Housing for one retracting drone leg and its drive; 400 a year, outdoors.

Datum: the leg's pivot, x outboard, z up.

- Above: a plate at z = 12, with M3 screws at x = -70 and -58, y = ±10.
- Sides: plates at y = ±14, with M3 at x = -67 and -53, z = 2.5. The screws at -53 reach into the bore, to y = ±5, and hold the cartridge's sleeve.
- Leg fork: 19.6 mm wide on a 4 mm pin; its heel stops upward at x = -25, z = -2.
- Drive, on the line z = 2.5, from inboard: a 13 mm cartridge, locked by an M3 screw from below at x = -67; its bearing's outer ring seats at x = -45.9; then a 10.6 mm nut to x = -41.3.
- Carriage: 8 mm wide, hung by rails 11.8 mm wide and 1.94 mm thick, top at z = 10.17. Leg down, the rails span x = -36.3 to -22. It travels 20 mm outboard and stops inboard at -37.3. Its tail is 7.4 mm.
- Two switches, 6 x 5 mm, on top at x = -31.2 and -8.2.

Landing puts 616 N down on the carriage at x = -18.5 and 790 N up on the pivot.

The landing load decides the inside. It acts 3.5 mm outboard of the rails, so their outer ends press down with 616 x 17.8 / 14.3 = 770 N. A T slot carries them: 12 mm wide above, 8.1 mm below, with a shelf of almost 2 mm on each side.

I mill the housing from one block of 6061, because slot, pivot and drive line must agree. The stepped bore is cut from the inboard end: 13 mm for cartridge and bearing, 11.2 for the nut, 7.5 for the tail. The T slot enters from the open outboard end, and a pocket at its inner end lets the cutter square the carriage's stop. With plain 3.1 mm corners it would be square for only 8.4 mm, and they would catch the 11.8 mm rails at x = -36.8, 0.5 mm short of the stop. So both inboard corners are cut 0.8 mm further in, as 6.2 mm circles about x = -35, y = ±4.2. The rails clear them by 0.2 mm, and the carriage stops on the 4.2 mm wide land between them, above and below its tail.

The fork's room is 20 mm wide with 3.1 mm corners for a 6 mm cutter. A step at z = -2 meets the heel, so inward loads reach solid metal. The switches sit in 0.5 mm recesses. Slots from below lighten the inboard end.

The model, in FreeCAD:

```python
"""Retract housing."""

import FreeCAD as App
import Part
from FreeCAD import Vector

BELLY_PLATE_Z = 364
PIVOT_Z = 352
STROKE = 19
HEEL_END, HEEL_TOP = -25, -2  # the fork's heel stops against the housing
HOUSING_FROM, HOUSING_TO, HOUSING_W, HOUSING_LOW = -74, 9, 28, -7
HOUSING_TOP = BELLY_PLATE_Z - PIVOT_Z
SCREW_Z = 2.5
CARTRIDGE_D = 13
THRUST_AT = -40.8
BEARING_AT = -45.9
MOTOR_SCREW_AT = -67
STOP_AT = -37.3
GUIDE_TOP = 10.2
FORK_ROOM = (-21, 6.8, 20)
CARRIAGE_W = 8
RUN_PLAY = 0.1
TAIL_BORE = 7.5
RAIL_W, RAIL_T, OVERTRAVEL = 12, 2, 1  # the carriage hangs in a T slot, and stops short of both ends
END_SWITCH = (6, 5, 2.5)
SWITCH_LEAD = 2
SWITCH_SINK = 0.5
SIDE_SCREWS_X = (-67, -53)
TOP_SCREWS_X = (-70, -58)
TOP_SCREW_Y = 10
PIVOT_D = 4
THRUST_BORE = 11.2
HOUSING_POCKETS, POCKET_Y, POCKET_W = [(-72, -31, 6), (-49, -31, 16)], 10.5, 4.2  # from, to, depth; they lighten it from below
PITCH = {2: 0.4, 2.5: 0.45, 3: 0.5, 4: 0.7, 5: 0.8}
DOWEL_GRIP = 0.02
X, Y, Z = Vector(1, 0, 0), Vector(0, 1, 0), Vector(0, 0, 1)


def drill(shape, places, d, depth):
    """Holes that go in from each place's point along its direction."""
    for point, way in places:
        shape = shape.cut(Part.makeCylinder(d / 2, depth, point, way))
    return shape


def tap(shape, places, d, depth):
    """Blind tapped holes: the thread, and the core hole three pitches deeper."""
    shape = drill(shape, places, d, depth)
    return drill(shape, places, d - PITCH[d], depth + 3 * PITCH[d])


def block(xs, ys, zs, radius=0):
    """A box between the given limits; the radius rounds its upright edges."""
    box = Part.makeBox(xs[1] - xs[0], ys[1] - ys[0], zs[1] - zs[0], Vector(xs[0], ys[0], zs[0]))
    if radius:
        upright = [e for e in box.Edges if abs(e.tangentAt(e.FirstParameter).z) > 0.9]
        box = box.makeFillet(radius, upright)
    return box


def both(half):
    return -half, half


CARRIAGE_BACK, CARRIAGE_FRONT = STOP_AT + OVERTRAVEL, -PIVOT_D / 2 - OVERTRAVEL - STROKE
RAIL_LOW = GUIDE_TOP - RAIL_T
MAGNET_AT = (CARRIAGE_BACK + CARRIAGE_FRONT) / 2
SWITCH_SEATS = [MAGNET_AT + x for x in (-SWITCH_LEAD, STROKE + SWITCH_LEAD)]
RELIEF = (STOP_AT, STOP_AT + 6.4, 7.3)  # lets the cutter square the carriage's stop: from, to, half width


def switch_pocket(x):
    half_x, half_y = (END_SWITCH[0] + 0.2) / 2, (END_SWITCH[1] + 0.2) / 2
    return block((x - half_x, x + half_x), both(half_y), (HOUSING_TOP - SWITCH_SINK, HOUSING_TOP), 1.6)


def fork_room(start, end, top):
    return block((start, end), both(FORK_ROOM[2] / 2), (HOUSING_LOW, top), 3.1)


def housing_pocket(start, end, depth, y):
    r, z = POCKET_W / 2, HOUSING_LOW
    a, b = start + r, end - r
    wire = Part.Wire([
        Part.LineSegment(Vector(a, y - r, z), Vector(b, y - r, z)).toShape(),
        Part.Arc(Vector(b, y - r, z), Vector(end, y, z), Vector(b, y + r, z)).toShape(),
        Part.LineSegment(Vector(b, y + r, z), Vector(a, y + r, z)).toShape(),
        Part.Arc(Vector(a, y + r, z), Vector(start, y, z), Vector(a, y - r, z)).toShape(),
    ])
    return Part.Face(wire).extrude(Vector(0, 0, depth))


HEEL_ROOM = HEEL_END - 3

start, roof, _ = FORK_ROOM
out = HOUSING_TO + 5

part = block((HOUSING_FROM, HOUSING_TO), both(HOUSING_W / 2), (HOUSING_LOW, HOUSING_TOP))
for z, radius in ((HOUSING_LOW, 8), (HOUSING_TOP, 10)):
    corner = Vector(HOUSING_TO, 0, z)
    part = part.makeFillet(radius, [e for e in part.Edges if (e.CenterOfMass - corner).Length < 0.01])

part = part.cut(fork_room(start, out, roof))
part = part.cut(fork_room(HEEL_ROOM, out, HEEL_TOP))  # its floor is the leg's down stop
for pocket_from, pocket_to, depth in HOUSING_POCKETS:
    for y in both(POCKET_Y):
        part = part.cut(housing_pocket(pocket_from, pocket_to, depth, y))
part = part.cut(block((RELIEF[1] - 1, out), both((CARRIAGE_W + RUN_PLAY) / 2), (HOUSING_LOW, GUIDE_TOP)))
part = part.cut(block((RELIEF[1] - 1, out), both(RAIL_W / 2), (RAIL_LOW, GUIDE_TOP)))
for seat in SWITCH_SEATS:
    part = part.cut(switch_pocket(seat))

part = part.cut(block(RELIEF[:2], both(RELIEF[2]), (HOUSING_LOW, GUIDE_TOP), 3.1))
# cut past the stop, so that the rails' corners don't catch before the carriage is home
part = drill(part, [(Vector(RELIEF[0] + 2.3, y, HOUSING_LOW), Z) for y in both(RELIEF[2] - 3.1)], 2 * 3.1, GUIDE_TOP - HOUSING_LOW)

mouth = Vector(HOUSING_FROM, 0, SCREW_Z)
part = drill(part, [(mouth, X)], CARTRIDGE_D, BEARING_AT - HOUSING_FROM)  # H7, for a 695 bearing; its outer ring sits on the shoulder
part = drill(part, [(mouth, X)], THRUST_BORE, THRUST_AT - HOUSING_FROM)
part = drill(part, [(mouth, X)], TAIL_BORE, STOP_AT - HOUSING_FROM + 1)
part = part.cut(Part.makeCone(CARTRIDGE_D / 2 + 0.4, CARTRIDGE_D / 2, 0.4, mouth, X))

part = drill(part, [(Vector(0, HOUSING_W / 2, 0), -Y)], PIVOT_D - DOWEL_GRIP, HOUSING_W)
side_holes = [(Vector(x, s * HOUSING_W / 2, SCREW_Z), Vector(0, -s, 0)) for s in (-1, 1) for x in SIDE_SCREWS_X]
part = drill(part, side_holes, 3, HOUSING_W / 2)
top_holes = [(Vector(x, y, HOUSING_TOP), -Z) for x in TOP_SCREWS_X for y in both(TOP_SCREW_Y)]
part = tap(part, top_holes, 3, 6)
part = drill(part, [(Vector(MOTOR_SCREW_AT, 0, HOUSING_LOW), Z)], 3, 6)

result = part.removeSplitter()
Part.show(result)
```
